- Job: the floor of a camera aircraft's pod. It carries batteries, camera gimbal and a customer's sensor.
- Datum: centreline x = 0, x runs to port; y runs aft from the wing's leading edge.
- It lies in the openings of 4 mm frames, which at its level are at least 118.3 wide at y = -777; 200.3 at -584, -300, -143 and -58; 176.3 at 114. In the middle of that last frame the next floor butts against it.
- Two packs side by side, each 78 x 190 mm and 3.5 kg, centred on y = -445. They shift 22 mm either way for balance, between two stops with M4 screws at x = ±55, 12 mm beyond the packs' ends. Straps 25 wide at y = -495 and -395.
- Gimbal: hangs through at y = -683, turning within 96 mm; four M3 dampers on a 96 mm square.
- Sensor, 1 kg: M4 at x = ±55, y = -12 and 68; it looks down between them.
- Leads pass at (-64, -708) and (0, -610).
- Bonded on top, each centred on the place given: gimbal controller, 52 x 30, at (-45, -606); main fuse, 66 x 26, at (-45, -165); arming socket's bridge, 84 x 34, at (-26, -110); sensor's socket, 22 x 14, at (-72, -23).
- Bonded underneath, likewise: front landing leg's hardpoint, 140 x 81, at (0, -100.5); two bars with the sensor's nuts, 123 x 13, at (0, -12) and (0, 68).
- Landing: 3 g. Spray may get in.
- 40 a year.

The floor has many openings and a 3 g load in one bay. I laser-cut it from birch plywood, which is light, bonds well to the frames and needs no tool; varnish keeps spray out.

Thickness comes from the packs. At 3 g they press with 206 N between frames 280 mm apart, which makes about 9 N m. Beside the strap slots 90 mm of width is left, so 4 mm gives 37 MPa. With 3 mm it would be 66 MPa, too near what birch plywood bears. This holds only with the face grain running fore and aft, so the floor must be cut that way: across the grain, three-ply sheet of 4 mm bears only about 11 MPa, and the packs would break it.

The stops' screws run in slots 48.5 mm long, which gives the 22 mm of shift either way. Strap slots at x = ±79.5 lie close beside the packs, so the straps pull straight down. A 104 mm hole leaves the gimbal 4 mm all round. The sensor looks through an 84 x 60 mm opening. Other windows save weight; under the packs a 24 mm web stays along the middle. The outline tapers to 116 mm at the nose.

The part in CadQuery (millimetres):

```python
"""Battery floor."""

import cadquery as cq

GLUE = 0.1
PLY = 4
HOLE = {2.5: 2.9, 3: 3.4, 4: 4.5, 5: 5.5}  # clearance holes, ISO 273
FRAME_Y = {"Nose frame": -777, "Camera frame": -584, "Battery frame": -300, "Leg frame": -143, "Hatch frame": -58, "Wing frame": 114, "Cowl frame": 484}
FLOOR_HALF = 100
FLOOR_NOSE = 58
REAR_FLOOR_HALF = 88
PAYLOAD_Y = 28
PAYLOAD_PITCH = 80
AERIAL = (-64, -708)
ALTIMETER_Y = -610
GIMBAL = (0, -683, 287)
GIMBAL_WELL = 104
DAMPER_PITCH = 96
BATTERY, BATTERY_Y, STRAP_Y, STRAP_W = (78, 190, 125), -445, (-495, -395), 25
STOP_SCREW_X = (-55, 55)
STOP_SCREW_Y = 12
PACK_TRAVEL = 22  # either way; it moves the centre of mass by 5.4, and the payload moves it by 4.4


def strip(x0, x1, y0, y1, radius):
    return (
        cq.Workplane("XY")
        .box(abs(x1 - x0), abs(y1 - y0), 2 * PLY)
        .edges("|Z")
        .fillet(radius)
        .translate(((x0 + x1) / 2, (y0 + y1) / 2, 0))
    )


def square_of(x, y):
    return [(a * x / 2, b * y / 2) for a in (-1, 1) for b in (-1, 1)]


STOP_Y = [BATTERY_Y + way * (BATTERY[1] / 2 + GLUE) for way in (-1, 1)]
STOP_SCREWS = [(x, y + way * STOP_SCREW_Y) for y, way in zip(STOP_Y, (-1, 1)) for x in STOP_SCREW_X]
DAMPERS = [(x, GIMBAL[1] + y) for x, y in square_of(DAMPER_PITCH, DAMPER_PITCH)]
STRAP_X = BATTERY[0] + 1.5
PAYLOAD_BARS = [PAYLOAD_Y + way * PAYLOAD_PITCH / 2 for way in (-1, 1)]

front, back = FRAME_Y["Nose frame"] - PLY / 2, FRAME_Y["Wing frame"] - GLUE
side = [(FLOOR_NOSE, front), (FLOOR_HALF, -620), (FLOOR_HALF, FRAME_Y["Hatch frame"] + PLY), (REAR_FLOOR_HALF, PAYLOAD_BARS[0]), (REAR_FLOOR_HALF, back)]
floor = (
    cq.Workplane("XY")
    .polyline([*side, *((-x, y) for x, y in reversed(side))])
    .close()
    .pushPoints([(0, GIMBAL[1])])
    .circle(GIMBAL_WELL / 2)
    .pushPoints(DAMPERS)
    .circle(HOLE[3] / 2)
    .pushPoints([AERIAL, (0, ALTIMETER_Y)])
    .circle(10 / 2)
    .pushPoints(STOP_SCREWS)
    .slot2D(2 * PACK_TRAVEL + HOLE[4], HOLE[4], 90)  # the stops are set against the packs, which slide to set the balance
    .pushPoints([(x, y) for x in (-STRAP_X, STRAP_X) for y in STRAP_Y])
    .slot2D(STRAP_W + 6, 5, 90)
    .pushPoints([(x, y) for x in STOP_SCREW_X for y in PAYLOAD_BARS])
    .circle(HOLE[4] / 2)
    .extrude(PLY / 2, both=True)
)
floor = floor.cut(strip(-42, 42, PAYLOAD_Y - 30, PAYLOAD_Y + 30, 12))
for x0, x1, y0, y1 in ((12, 62, -510, -452), (12, 62, -438, -380), (8, 82, -286, -192)):
    for way in (-1, 1):
        floor = floor.cut(strip(way * x0, way * x1, y0, y1, 12))
floor = floor.cut(strip(8, 82, -180, -154, 12))

result = floor
```
